The underside of a small servo needs a lid that also backs the circuit board and shuts the motor in. With z from the lid's underside and x, y from its centre, the body above has a 40.4 × 20.2 mm rim at z 3.2 and a 39.0 × 18.8 mm rebate up to z 4.0. Screws of 2 mm with heads 3.4 mm across and 1.3 mm high clamp it at x ±17.7, y ±7.6, and must not stand below the lid. The board is 34.8 × 15.8 mm, its corners notched at 3.6 mm radius round the screws, with its underside at z 3.1 and small parts beneath; it is pushed down when a gear is pressed on in assembly. The motor's rear boss, 4.4 mm across, ends at x 10, z 2.9. At the -x end the lid closes a 5.8 mm wide grommet from below at z 4.0. Make 200,000 a year for -20 to 60 °C.

The lid is a shallow tray with a 1 mm floor, injection moulded in PA6-GF30 like a plain open box. That leaves 2.1 mm under the board for its parts.

A spigot enters the rebate with 0.1 mm of play a side and seats at z 4.0, while the outer edge stays 0.05 mm short of the rim, so the screws clamp on the spigot. Corner notches of 2.1 mm radius let the heads bear on the spigot at z 3.0, which keeps them 1.7 mm above the underside.

Six small rests stop 0.15 mm below the board and take the push when the gear goes on. A ring at x 10 ends 0.15 mm below the motor's rear boss, so the motor cannot drop out. A tongue at the -x end fills the wall line under the grommet. The long edges are rounded to 3 mm and the ends slope in by 2 mm.

CAD program (CadQuery, mm):

```python
"""Bottom cover."""

import math
import cadquery as cq

CASE_L, CASE_W, CASE_R = 40, 19.8, 1  # the body above, at its upper end (SEAM_Z)
DRAFT = 0.5
FOOT_Z = 3.2
SEAM_Z = 24.7
FLARE = (SEAM_Z - FOOT_Z) * math.tan(math.radians(DRAFT))
FOOT_L, FOOT_W = CASE_L + 2 * FLARE, CASE_W + 2 * FLARE
WALL = 1.2
TOP_WALL = 1.0
RIB = 0.9
FIT, COVER_FIT = 0.05, 0.1  # gap between the cover's outer edge and the body's rim, and play a side round the spigot
LEAD_IN = 0.3
SCREW_X, SCREW_Y = 17.7, 7.6
SCREWS = [(sx * SCREW_X, sy * SCREW_Y) for sx in (-1, 1) for sy in (-1, 1)]
PASS_D = 2.1
COVER_L, COVER_Z, COVER_R, COVER_SLOPE = FOOT_L - 0.2, FOOT_Z - FIT, 3, 2
NOTCH_R = 2.1  # corner notches round the screw heads
RIM, REBATE_Z, HEAD_Z = 0.7, 4.0, 3.0
TRAY_L, TRAY_W, TRAY_R, FLOOR_T = 36.4, 16.7, 1.6, 1
MESH_1 = dict(module=0.3, pinion=9, wheel=51)
MESH_4 = dict(module=0.5, pinion=12, wheel=32)
OUTPUT_X = -10
CENTRE_X = OUTPUT_X + MESH_4["module"] * (MESH_4["pinion"] + MESH_4["wheel"]) / 2
MOTOR_X = CENTRE_X + MESH_1["module"] * (MESH_1["pinion"] + MESH_1["wheel"]) / 2
MOTOR_L = 16
MOTOR_Z = 20.1
MOTOR_BOSS_D = 4.4
REAR_BOSS_H = 1.2
BOARD_T = 1
BOARD_TOP_Z = MOTOR_Z - MOTOR_L
BOARD_Z = BOARD_TOP_Z - BOARD_T
BOARD_RESTS_X, REST_Y, BOARD_PLAY = (-12.5, -6, 6.5), 7, 0.15
NECK_W = 5.8
ON_BASE = (True, True, False)


def level(z):
    return cq.Workplane("XY", origin=(0, 0, z))


def corner_notches(radius, z):
    """Four notches, open to the corners, each at this radius from its case screw."""
    reach = 12
    notch = cq.Sketch().rect(reach, reach).vertices().fillet(radius)
    return (
        level(z)
        .rarray(2 * (SCREW_X - radius) + reach, 2 * (SCREW_Y - radius) + reach, 2, 2)
        .placeSketch(notch)
    )


half = COVER_L / 2

# tray with round long edges and sloping ends
profile = (
    cq.Workplane("XZ")
    .polyline([(COVER_SLOPE - half, 0), (half - COVER_SLOPE, 0), (half, HEAD_Z - 0.4), (half, COVER_Z), (-half, COVER_Z), (-half, HEAD_Z - 0.4)])
    .close()
    .extrude(FOOT_W, both=True)
)
notch_foot_r = NOTCH_R + COVER_Z * math.tan(math.radians(1))  # the notches widen downwards
cover = (
    cq.Workplane("XY")
    .box(COVER_L, FOOT_W, COVER_Z, centered=ON_BASE)
    .edges("|X and <Z")
    .fillet(COVER_R)
    .intersect(profile)
    .cut(corner_notches(notch_foot_r, 0).extrude(COVER_Z, taper=1))
)

# spigot that sits in the rebate of the middle case; the screw heads bear on its corners
spigot = (
    level(HEAD_Z)
    .box(FOOT_L - 2 * (RIM + COVER_FIT), FOOT_W - 2 * (RIM + COVER_FIT), REBATE_Z - HEAD_Z, centered=ON_BASE)
    .edges("|Z")
    .fillet(CASE_R)
    .faces(">Z")
    .edges()
    .chamfer(LEAD_IN / 2)
    .faces(">Z")
    .workplane(origin=(0, 0, REBATE_Z))
    .pushPoints(SCREWS)
    .hole(PASS_D)
)
cover = cover.union(spigot)

# tongue under the grommet
tongue = cq.Workplane("XY", origin=(-half, 0, COVER_Z)).box(WALL, NECK_W, REBATE_Z - COVER_Z, centered=(False, True, False))
cover = cover.union(tongue)

# room for the board's parts, with rests under the board and a lead-in for its edge
rests = (
    level(FLOOR_T)
    .pushPoints([(x, side * (REST_Y + 1)) for x in BOARD_RESTS_X for side in (-1, 1)])
    .box(RIB, 2, BOARD_Z - BOARD_PLAY - FLOOR_T, centered=ON_BASE)
)
room = (
    level(FLOOR_T)
    .box(TRAY_L, TRAY_W, REBATE_Z - FLOOR_T, centered=ON_BASE)
    .faces("<Z")
    .edges()
    .fillet(TRAY_R)
    .cut(corner_notches(NOTCH_R + TOP_WALL, FLOOR_T).extrude(REBATE_Z - FLOOR_T))
    .cut(rests)
)
opening = cq.selectors.BoxSelector(
    (-TRAY_L / 2 - 0.1, -TRAY_W / 2 - 0.1, REBATE_Z - 0.1),
    (TRAY_L / 2 + 0.1, TRAY_W / 2 + 0.1, REBATE_Z + 0.1),
    boundingbox=True,
)
cover = cover.cut(room).faces(">Z").edges(opening).chamfer(LEAD_IN)

# a ring behind the motor's rear bearing shuts the motor in
ring = (
    cq.Workplane("XY", origin=(MOTOR_X, 0, FLOOR_T))
    .circle(MOTOR_BOSS_D / 2)
    .circle(MOTOR_BOSS_D / 2 - RIB)
    .extrude(BOARD_TOP_Z - REAR_BOSS_H - BOARD_PLAY - FLOOR_T)
)

result = cover.union(ring)
```
